Box that carries 19 electrical contacts on the side of a robot's tool plate. Datum: the plate's vertical flat (y = 0, box toward -y) and its top face (z = 0); mm.

- Flat: M4 threads at x ±25, z -5.5 and -23.5. Stay above z -36.
- Contact block, centred at y -20: disc 33.6 across seating at z -7.5, with a 25.7 spigot 7.2 long below. O-ring 25 x 1.5 round the spigot. A hole in the spigot at z -11.8, facing the flat, takes an M2.5 screw tip that keys it.
- Cable connector, facing -y: 28.6 square flange, M2.5 screws on a 23 square, rear shell 20.9 x 8. A gasket, 0.65 thick when fitted, seals under the flange.
- Nineteen 1.15 mm wires join the two, each with 75 free; the slack must lie inside.
- It waits face up under coolant splash.
- Yearly need: 800.

Splash, a seal and four screw joints suit a solid box, milled from 6061-T6 bar in three set-ups and anodised. It measures 40 x 43 x 33.5 mm, with 4 mm ears 61 wide for the countersunk M4 screws.

From above come a 34 mm well for the block, a 28 mm counterbore for the O-ring (23% squeeze) and a 26 mm bore. Slots 3 mm wide drain the well to both sides. They stop 1 mm above its floor.

Behind the block an undercut room of 34 x 31 mm, 15 high, takes one turn of the wire slack. Its 13 mm corner radius suits a T-slot cutter passed down the bore. A 17 mm way with a chamfered mouth leads the wires to the connector.

The key screw enters from the back and sinks below the surface, so the box still sits flat. It has 4 mm of thread, and its tip reaches 2 mm into the bore. Its hole enters the bore below the O-ring, so the screw goes in with threadlocker, which also seals the thread against coolant.

CAD program (build123d, mm):

```python
"""Tool housing."""

from build123d import *

CONNECTOR_TAP = (2.5, 0.45, 2.05, 6.5, 8)
MODULE_W, MODULE_DEPTH, EAR_W, EAR_T = 40, 43, 61, 4
TOOL_MODULE_Z = (-33.5, 0)
MODULE_SCREW_X = 25
TOOL_SCREW_Z = (-5.5, -23.5)
M4_CLEAR, M4_SINK_D = 4.5, 9
BLOCK_Y, WELL_D, WELL_DEPTH = -20, 34, 7.5
DRAIN_W, DRAIN_DEPTH = 3, 6.5  # slots from the well to both sides
CAVITY_D, CAVITY_FLOOR, BLOCK_SEAL_D, BLOCK_SEAL_H = 26, 3, 28, 2
ROOM_W, ROOM_L, ROOM_R, ROOM_Y, ROOM_NECK = 34, 31, 13, -18, 8  # the cavity widens behind the block for the wires' loop
KEY_HEIGHT = 4.3
KEY_SINK_D = 5
KEY_SINK = 3
CONNECTOR_HOLES = 23
CONNECTOR_EDGE = 14
CONNECTOR_BORE_D = 21.5
CONNECTOR_REAR = 8
WIRE_WAY_D = 17
WIRE_MOUTH_D = 18.5
TOOL_CONNECTOR_Z = TOOL_MODULE_Z[0] + CONNECTOR_EDGE
TOOL_KEY_Z = -WELL_DEPTH - KEY_HEIGHT
TOOL_ROOM_Z = (TOOL_MODULE_Z[0] + CAVITY_FLOOR, -WELL_DEPTH - ROOM_NECK)
DOWN = (Align.CENTER, Align.CENTER, Align.MAX)


def pairs(x, heights):
    return [(side * x, z) for side in (-1, 1) for z in heights]


def from_above(points, z):
    return Locations(*[Pos(x, y, z) for x, y in points])


def from_front(points, y):
    return Locations(*[Pos(x, y, z) * Rot(X=90) for x, z in points])


def from_behind(points, y):
    return Locations(*[Pos(x, y, z) * Rot(X=-90) for x, z in points])


def drill(d, depth):
    Cylinder(d / 2, depth, align=DOWN, mode=Mode.SUBTRACT)


def tap(size):
    d, _, core, thread_depth, drill_depth = size
    drill(core, drill_depth)
    drill(d, thread_depth)


CONNECTOR_SCREWS = pairs(CONNECTOR_HOLES / 2, (-CONNECTOR_HOLES / 2, CONNECTOR_HOLES / 2))


def housing(heights, ear_z, screw_heights, connector_z, key_z, room_z):
    """The solid box with its ears, connector seat, key screw hole and wiring room."""
    bottom, top = heights
    behind = (Align.CENTER, Align.MAX, Align.MAX)
    with BuildPart() as box:
        with Locations((0, 0, top)):
            Box(MODULE_W, MODULE_DEPTH, top - bottom, align=behind)
            Box(EAR_W, EAR_T, top - ear_z, align=behind)
        with from_front(pairs(MODULE_SCREW_X, screw_heights), -EAR_T):
            CounterSinkHole(M4_CLEAR / 2, M4_SINK_D / 2, EAR_T, 90)
        with from_front([(0, connector_z)], -MODULE_DEPTH):
            drill(CONNECTOR_BORE_D, CONNECTOR_REAR)
            with Locations((0, 0, -CONNECTOR_REAR)):
                CounterSinkHole(WIRE_WAY_D / 2, WIRE_MOUTH_D / 2, MODULE_DEPTH + BLOCK_Y - CONNECTOR_REAR, 90)
            with Locations(*CONNECTOR_SCREWS):
                tap(CONNECTOR_TAP)
        with from_behind([(0, key_z)], 0):
            drill(KEY_SINK_D, KEY_SINK)
            drill(CONNECTOR_TAP[0], -BLOCK_Y)
        with BuildSketch(Plane.XY.offset(room_z[0])):
            with Locations((0, ROOM_Y)):
                RectangleRounded(ROOM_W, ROOM_L, ROOM_R)
        extrude(amount=room_z[1] - room_z[0], mode=Mode.SUBTRACT)
    return box.part


bottom, top = TOOL_MODULE_Z
with BuildPart() as box:
    add(housing(TOOL_MODULE_Z, bottom, TOOL_SCREW_Z, TOOL_CONNECTOR_Z, TOOL_KEY_Z, TOOL_ROOM_Z))
    with from_above([(0, BLOCK_Y)], top):
        drill(CAVITY_D, top - bottom - CAVITY_FLOOR)
        drill(WELL_D, WELL_DEPTH)
        drill(BLOCK_SEAL_D, WELL_DEPTH + BLOCK_SEAL_H)
        Box(MODULE_W, DRAIN_W, DRAIN_DEPTH, align=DOWN, mode=Mode.SUBTRACT)

result = box.part
```
